A robot's wrist needs a 5:1 right-angle reduction on each side. You design the wheel. Its pinion has 12 straight teeth, module 1.25, pressure angle 30° and an addendum of 0.85 modules.

Take the point where the two axes cross as datum, and count outward along the wheel's axis. The wheel sits on a flat seat 38.5 mm across, 7 mm out. A 13.98 mm stub centres it and ends 14 mm out. Round the stub, on a radius of 12.5 mm, there are four M5 screws at ±80° and ±156° and two 5 mm dowels at ±118°. Screw heads of a bearing plate, at 29 mm radius, reach 3.7 mm out. The bore round the wheel is 80 mm wide and is closed by a cap 23 mm out.

Peak torque is 50 N m both ways. One of the two wheels makes more than a full turn. They run in oil; 2,400 a year.

Five times 12 gives 60 teeth and a pitch diameter of 75 mm. Over the tips the wheel is 75.4 mm, which leaves 2.3 mm to the bore all round. One wheel passes a full turn, so the teeth go all the way round.

The teeth are 10.7 mm long. They begin at 0.72 of the cone's length, and their inner ends stay 1 mm clear of the screw heads.

A 7 mm web lies on the seat, and a 14 mm bore fits the stub. Four 5.5 mm holes take screws, but the two reamed 5 mm holes carry the torque: 50 / 0.0125 / 2 = 2,000 N on each dowel, or 102 MPa in shear. A recess 53.5 mm across lets the rim reach inward past the seat.

The blank is turned from 16MnCr5, and the straight teeth are planed gap by gap on a bevel gear generator: each gap narrows to 0.72 of its width at the inner end, which a form cutter on a plain mill can't follow. Then it is case-hardened for the flanks and ground.

The gaps go 1.05 modules below the pitch cone. At 30°, the usual 1.25 modules would leave a sharp-cornered floor only 0.21 mm wide at the outer end and 0.15 mm at the inner, too narrow for a tool's point and a notch under a torque that reverses. At 1.05 modules the floor is 0.49 and 0.35 mm wide, takes a root radius of 0.25 mm in both corners, and still clears the pinion's tips by 0.2 modules.

The model, in CadQuery:

```python
"""Bevel wheel."""

import math
import cadquery as cq

CLEARANCE = {5: 5.5}
MODULE, TEETH, MATE_TEETH = 1.25, 60, 12
ANGLE = 30  # pressure angle
# the wheel's gaps are shallower, which leaves their floor wide enough for a root radius
ADDENDUM, DEDENDUM = 0.85, 1.05
BEVEL_TOE, BEVEL_BACKLASH = 0.72, 0.03  # the teeth begin at this share of the cone's length; each gear's share of the play that the shims leave
BEVEL_ROOT = 0.25  # radius in both corners of a gap's floor, the same all along the tooth
BEVEL_WEB, BEVEL_BACK, BEVEL_BORE = 7, 14, 14
DOWEL_D = 5
EDGE = 0.3  # chamfer on the edges of the bore

RADIUS, MATE_RADIUS = MODULE * TEETH / 2, MODULE * MATE_TEETH / 2
CONE = math.atan2(TEETH, MATE_TEETH)


def polar(r, angle, about=(0, 0)):
    return about[0] + r * math.cos(math.radians(angle)), about[1] + r * math.sin(math.radians(angle))


BEVEL_SPOTS, BEVEL_PINS = ([polar(12.5, way * angle) for way in (-1, 1) for angle in angles] for angles in ((80, 156), (118,)))


def flank():
    """(radius, half the angle of the gap) at the root, middle and top of an involute flank."""
    teeth = TEETH / math.cos(CONE)
    angle, r = math.radians(ANGLE), MODULE * teeth / 2
    base, root, top = r * math.cos(angle), r - MODULE * DEDENDUM, r + MODULE * (ADDENDUM + 0.05)
    involute = lambda a: math.tan(a) - a
    tooth = (MODULE * math.pi / 2 - BEVEL_BACKLASH) / (2 * r) + involute(angle)
    return [(q, math.degrees(math.pi / teeth - tooth + involute(math.acos(base / q)))) for q in (root, (root + top) / 2, top)]


def bevel_gap():
    """The corners (height, across) of a gap between bevel teeth, at their large end."""
    side = flank()
    centre = (-RADIUS / math.cos(CONE), 0)
    return [polar(r, way * half, centre) for way in (-1, 1) for r, half in side[::way]]


def root_arc(before, corner, after):
    """The start, middle and end of the arc that rounds a corner of a gap's floor."""
    a, b = (before - corner).normalized(), (after - corner).normalized()
    half = math.acos((a + b).Length / 2)
    reach = BEVEL_ROOT / math.tan(half)
    return corner + a * reach, corner + (a + b).normalized() * (BEVEL_ROOT / math.sin(half) - BEVEL_ROOT), corner + b * reach


def gap_section(share):
    """The outline of a gap at a share of the cone's length from the apex, which is the origin."""
    plane = cq.Plane(
        origin=(RADIUS * share, 0, MATE_RADIUS * share),
        xDir=(math.cos(CONE), 0, -math.sin(CONE)),
        normal=(math.sin(CONE), 0, math.cos(CONE)),
    )
    p = [cq.Vector(height * share, across * share, 0) for height, across in bevel_gap()]
    left, right = root_arc(*p[1:4]), root_arc(*p[2:5])
    return (
        cq.Workplane(plane)
        .moveTo(p[0].x, p[0].y)
        .threePointArc(p[1], left[0])
        .threePointArc(left[1], left[2])
        .lineTo(right[0].x, right[0].y)
        .threePointArc(right[1], right[2])
        .threePointArc(p[4], p[5])
        .lineTo(3 * MODULE * share, 0)
        .close()
        .val()
    )


def bevel_gaps():
    """The rooms between straight bevel teeth, with a tooth on the x axis."""
    # from just inside the toe, where the floor still has room for both arcs
    room = cq.Solid.makeLoft([gap_section(share) for share in (0.65, 1.3)], True)
    return cq.Compound.makeCompound(
        [room.rotate(cq.Vector(0, 0, 0), cq.Vector(0, 0, 1), (k + 0.5) * 360 / TEETH) for k in range(TEETH)]
    )


# the tips of the teeth, at the large end
tip_r = RADIUS + MODULE * ADDENDUM * math.cos(CONE)
tip_z = MATE_RADIUS - MODULE * ADDENDUM * math.sin(CONE)
front, heel = round(tip_z * BEVEL_TOE, 2), round(tip_z, 2)
toe_d, rim = round(2 * tip_r * BEVEL_TOE, 2), round(2 * tip_r, 2)
recess = round(toe_d) - 0.5
bore_r = BEVEL_BORE / 2

# half section (r, z)
blank = (
    cq.Workplane("XZ")
    .polyline([
        (toe_d / 2, front),
        (rim / 2, heel),
        (rim / 2, BEVEL_BACK),
        (bore_r + EDGE, BEVEL_BACK),
        (bore_r, BEVEL_BACK - EDGE),
        (bore_r, BEVEL_WEB + EDGE),
        (bore_r + EDGE, BEVEL_WEB),
        (recess / 2, BEVEL_WEB),
        (recess / 2, front),
    ])
    .close()
    .revolve(360, (0, 0, 0), (0, 1, 0))
)

# bolt and dowel holes
blank = (
    blank.faces(">Z").workplane(origin=(0, 0, BEVEL_BACK))
    .pushPoints(BEVEL_SPOTS).hole(CLEARANCE[5])
    .faces(">Z").workplane(origin=(0, 0, BEVEL_BACK))
    .pushPoints(BEVEL_PINS).hole(DOWEL_D)
)

result = blank.cut(cq.Workplane(obj=bevel_gaps()), clean=False)
```
